- Takes charging current from a dock's sprung pin into a floor robot; two sit under its nose.
- Mounting: a plastic floor 3.5 mm thick, flat on both sides, 10 mm above the ground. Datum: the midpoint between two slots through it. Each slot is 8.2 mm long and 1.0 mm wide, and they are centred 7.95 mm to either side.
- The dock's pin presses upward and lands within a few millimetres of the datum; it slides a little at each docking.
- Current 1.2 A at 20 V, carried on by a wire inside.
- It must not stand more than 1 mm below the floor, where door sills pass, and must stay put without shaking loose.
- Wet floors, dust, years of daily docking.
- 200,000 a year.

At 200,000 a year a flat part with two bends belongs in a progressive die. I take 0.4 mm brass C260: it bends without cracking, solders well, and with nickel plating it resists damp and rubbing.

The middle is a pad of 14 × 12 mm, large enough for a pin that lands off centre. It lies flat under the floor and stands out by its own 0.4 mm.

From both ends a leg 8 mm wide goes up through its slot and is bent over inward on the upper face, with a 5 mm tab. The two tabs clamp the floor between themselves and the pad, so no screw or glue is needed. Each bend has an inside radius of 0.4 mm, equal to the sheet's thickness.

Each tab has a 1.6 mm hole. Beside it 6.4 × 0.4 = 2.6 mm² of brass remain, so 1.2 A is below 0.5 A/mm² and the contact stays cool.

CAD program (CadQuery, mm):

```python
"""Charging contact. A pad under the robot's floor with two legs that go up through the floor and are then bent over.

Drawn as fitted; with fitted = False the legs stand straight, as they leave the die.
The origin lies midway between the slots, on the pad's underside, 0.4 below the floor; z points up, and the legs stand at +y and -y.
"""

import math
import cadquery as cq

HULL = 3.5
SIDES = (1, -1)  # the legs at +y and -y

CONTACT_W = 14
CONTACT_L = 16
CONTACT_T = 0.4
CONTACT_LEG_W, CONTACT_TAB, CONTACT_HOLE = 8, 5, 1.6

CONTACT_LEG_H = HULL + CONTACT_TAB + (0.75 * math.pi - 2) * CONTACT_T  # before it is bent over
fitted = True

t, out, top = CONTACT_T, CONTACT_L / 2 + 0.3, HULL + 2 * CONTACT_T
upward = (True, True, False)

if fitted:
    # a closed loop of strip, opened between the tips of the tabs
    leg = (
        cq.Workplane("XY")
        .box(CONTACT_LEG_W, 2 * out, top, centered=upward)
        .edges("|X")
        .fillet(2 * t)
        .faces("<X or >X")
        .shell(-t)
    )
    gap = cq.Workplane("XY", origin=(0, 0, 2 * t)).box(
        2 * CONTACT_LEG_W, 2 * (out - CONTACT_TAB), top, centered=upward
    )
    leg = leg.cut(gap)
    holes = (
        cq.Workplane("XY", origin=(0, 0, 2))
        .pushPoints([(0, s * (out - CONTACT_TAB + 2)) for s in SIDES])
        .circle(CONTACT_HOLE / 2)
        .extrude(top - 2)
    )
else:
    leg = (
        cq.Workplane("XY")
        .box(CONTACT_LEG_W, 2 * out, CONTACT_LEG_H, centered=upward)
        .edges("|X and <Z")
        .fillet(2 * t)
        .faces("<X or >X or >Z")
        .shell(-t)
    )
    holes = (
        cq.Workplane("XZ", origin=(0, 0, CONTACT_LEG_H - 2))
        .circle(CONTACT_HOLE / 2)
        .extrude(out, both=True)
    )

pad = cq.Workplane("XY").box(CONTACT_W, CONTACT_L - 4, t, centered=upward)
contact = leg.union(pad).cut(holes)

result = contact
```
